- Guard over three small tube pumps on a control station. Users must see the rotors turn, and open it by hand at least 90 degrees to change tubes.
- Datum: u leftwards from the cabinet's right side, d forwards from the pump wall, z up from the bench.
- Opening: from the right side to u 109, z 51 to 400. The frame's front is at d 39.
- Pumps reach d 33.4. Ribs between them end at d 36 and can serve as a stop.
- The frame's left side is open for the tubes beside each pump, at z 80 to 139, 200 to 259 and 320 to 376.
- Two torque hinges, 0.15 N m each, have their pin at u 5, d 2. Their door leaves face right at u 3, each with two M3 holes 14 mm apart vertically, at d 14, centred on z 65 and z 386.
- The hinges sit on a cast cover, so their distance apart varies by up to 1 mm.
- Splashes of dilute acid and base; wiped with mild detergent.
- 500 a year.

The guard must be clear and must turn the corner from the front to hinges on the side. One sheet of 3 mm PET, cut by laser and bent hot, gives both without a joint across the view.

The front is 108 mm wide and 347 mm high, with 1 mm of gap above, below and at the left. The bend has a 12 mm inside radius, and the hinge holes stay 10 mm behind it on flat material. Closed, the inner face lies on the ribs at d 36 and clears the pumps by 2.6 mm.

The upper hinge gets round 3.4 mm holes and locates the door. The lower one gets upright slots, 5.4 x 3.4 mm, which take up 1 mm each way in the casting. The free corners are rounded to 6 mm for fingers. The closed front is flush with the frame, so fingers pull it by the free edge, from behind, at the tube gaps. Two hinges give 0.3 N m; at the free edge, about 103 mm from the pin, that is a pull of roughly 3 N.

The model, in CadQuery:

```python
"""Door. x runs right from the cabinet's left side and y backwards: u = 460 - x, d = -266 - y. z is the brief's."""

import cadquery as cq

WIDTH = 460
PUMP_WALL = -266
BAY_FRONT = -305
BAY_TOP = 400
BAY_X = 351
PUMP_PITCH = 120
PUMP_DROP = 58
PUMP_Z = [349 - PUMP_PITCH * k for k in range(3)]
SILL_Z = PUMP_Z[-1] - PUMP_DROP
DOOR_T = 3
DOOR_R = 12
DOOR_HEEL = PUMP_WALL - 7.5
KNUCKLE = 4
LEAF_HOLE = 12
LEAF_PITCH = 14
DOOR_PIN = (WIDTH - DOOR_T - KNUCKLE / 2, PUMP_WALL - KNUCKLE / 2)
HINGE_Z = [SILL_Z + 14, BAY_TOP - 14]

# (y, z) of the screws, on the door's inner face
DOOR_SCREWS = [(DOOR_PIN[1] - LEAF_HOLE, z + s * LEAF_PITCH / 2) for z in HINGE_Z for s in (-1, 1)]

BEND_X = WIDTH - DOOR_T - DOOR_R
BEND_Y = BAY_FRONT + DOOR_T + DOOR_R

door = (
    cq.Workplane("XY", origin=(0, 0, SILL_Z + 1))
    .moveTo(BAY_X + 1, BAY_FRONT)
    .lineTo(BEND_X, BAY_FRONT)
    .tangentArcPoint((WIDTH, BEND_Y), relative=False)
    .lineTo(WIDTH, DOOR_HEEL)
    .lineTo(WIDTH - DOOR_T, DOOR_HEEL)
    .lineTo(WIDTH - DOOR_T, BEND_Y)
    .tangentArcPoint((BEND_X, BAY_FRONT + DOOR_T), relative=False)
    .lineTo(BAY_X + 1, BAY_FRONT + DOOR_T)
    .close()
    .extrude(BAY_TOP - SILL_Z - 2)
    .edges("|Y")
    .edges("<X")
    .fillet(6)
)

leaf = cq.Workplane("YZ", origin=(WIDTH - DOOR_T, 0, 0))
slots = leaf.pushPoints(DOOR_SCREWS[:2]).slot2D(5.4, 3.4, 90).extrude(DOOR_T + 1, both=True)
bores = leaf.pushPoints(DOOR_SCREWS[2:]).circle(3.4 / 2).extrude(DOOR_T + 1, both=True)

door = door.cut(slots)  # the hinges' distance varies with the casting
door = door.cut(bores)

result = door
```
